This is the plate on top of a welded stand; a servo motor is bolted down on it.

- Motor: 180 mm square flange, 18 mm thick, with a pilot of 114.3 mm that stands 5 mm proud. Its four clearance holes for M12 lie on a 200 mm circle, on the diagonals. It weighs 24 kg and gives up to 36 N m.
- Below: a steel tube, 130 mm outside and 110 inside, is welded on centrally. Four 8 mm gussets on the diagonals reach 77 mm from the axis.
- The motor's shaft goes down through the middle into a sleeve 54 mm across.
- That sleeve runs in a bearing at the stand's foot, so the motor must sit true to it in spite of the welding.
- The screws go in from above, with no room for nuts.
- Yearly need: 150.

With no room for nuts, the plate itself must hold the M12 threads. I make it 20 mm thick: a 35 mm screw through the 18 mm flange then has 17 mm of thread and doesn't come out below. The outline follows the motor's flange, 180 mm square with 10 mm corners, which leaves 13 mm of steel outside each thread.

The blank is laser-cut S235, since it is welded to tube and gussets. Welding will pull it, so nothing that locates the motor is finished before. Afterwards the top is faced, the 114.3 mm pilot bored true to the bearing's seat, and the four holes tapped.

The bore goes straight through. That is simpler than a 5 mm step, passes the 54 mm sleeve easily, and still leaves nearly 8 mm of the tube's rim under the plate. A chamfer at its upper mouth leads the motor's pilot in.

The model, in CadQuery:

```python
"""Stand head."""

import cadquery as cq

LEAD_IN = 1  # chamfer on pilots and seats

# Swing motor
FRAME = 180
PILOT = 114.3
CIRCLE = 200

STAND_HEAD = 20

head = (
    cq.Workplane("XY")
    .box(FRAME, FRAME, STAND_HEAD, centered=(True, True, False))
    .edges("|Z")
    .fillet(10)
    .faces(">Z")
    .workplane()
    .hole(PILOT)
    .faces(">Z")
    .edges(cq.selectors.RadiusNthSelector(-1))
    .chamfer(LEAD_IN)
    .faces(">Z")
    .workplane(origin=(0, 0, STAND_HEAD))
    .polarArray(CIRCLE / 2, 45, 360, 4)
    .hole(12)
)

result = head
```
